A small closure is wanted for the valve wells in a battery's polypropylene deck. The well's mouth is 24 mm across at the deck's surface and narrows by 3° a side. A porous flame-stopping disc, 23.5 mm across, is wedged in it with its top 4.5 mm down; the closure must keep it there for the battery's life while gas passes through the disc and out. Nothing may stand above the deck, where a rope handle lies. Owners must not be able to open it. Outdoor use, some acid mist; 600,000 a year.

Polypropylene, like the deck, lets the cap be welded in by ultrasound, so it can't be opened. It is injection moulded.

The cap is 4.5 mm high and tapers by the same 3° as its seat, so it sits flush with its rim on the disc. A bead at the top, 0.2 mm proud and 0.5 high, meets the mouth first and melts into the joint.

Only the rim touches the disc. Inside it a pocket 21 mm across and 2.5 deep leaves most of the disc's face open to the gas. The top plate is 2 mm thick, and two 2 mm holes, 10 mm apart, let the gas out; if dirt closes one, the other still works. The pocket has 1° of draft and a 0.5 mm radius at its ceiling.

The model, in CadQuery:

```python
"""Vent cap. Its bead melts into the deck as it is welded flush; its rim keeps the arrester on its seat."""

import cadquery as cq

SEAT_D = 24
SEAT_DEPTH = 7.5
DISC_T = 3
SEAT_TAPER = 3
VENT_T, VENT_RIM, VENT_HOLE, VENT_PITCH, BEAD_W, BEAD_H = 2, 1.5, 2, 10, 0.2, 0.5

height = SEAT_DEPTH - DISC_T
plug = cq.Workplane("XY").circle(SEAT_D / 2).extrude(-height, taper=SEAT_TAPER)
bead = cq.Workplane("XY").circle(SEAT_D / 2 + BEAD_W).extrude(-BEAD_H)
pocket = (
    cq.Workplane("XY")
    .workplane(offset=-height)
    .circle(SEAT_D / 2 - VENT_RIM)
    .extrude(height - VENT_T, taper=1)
    .faces(">Z")
    .edges()
    .fillet(0.5)
)

result = (
    plug.union(bead)
    .cut(pocket)
    .faces(">Z")
    .workplane(origin=(0, 0, 0))
    .rarray(VENT_PITCH, 1, 2, 1)
    .hole(VENT_HOLE)
)
```
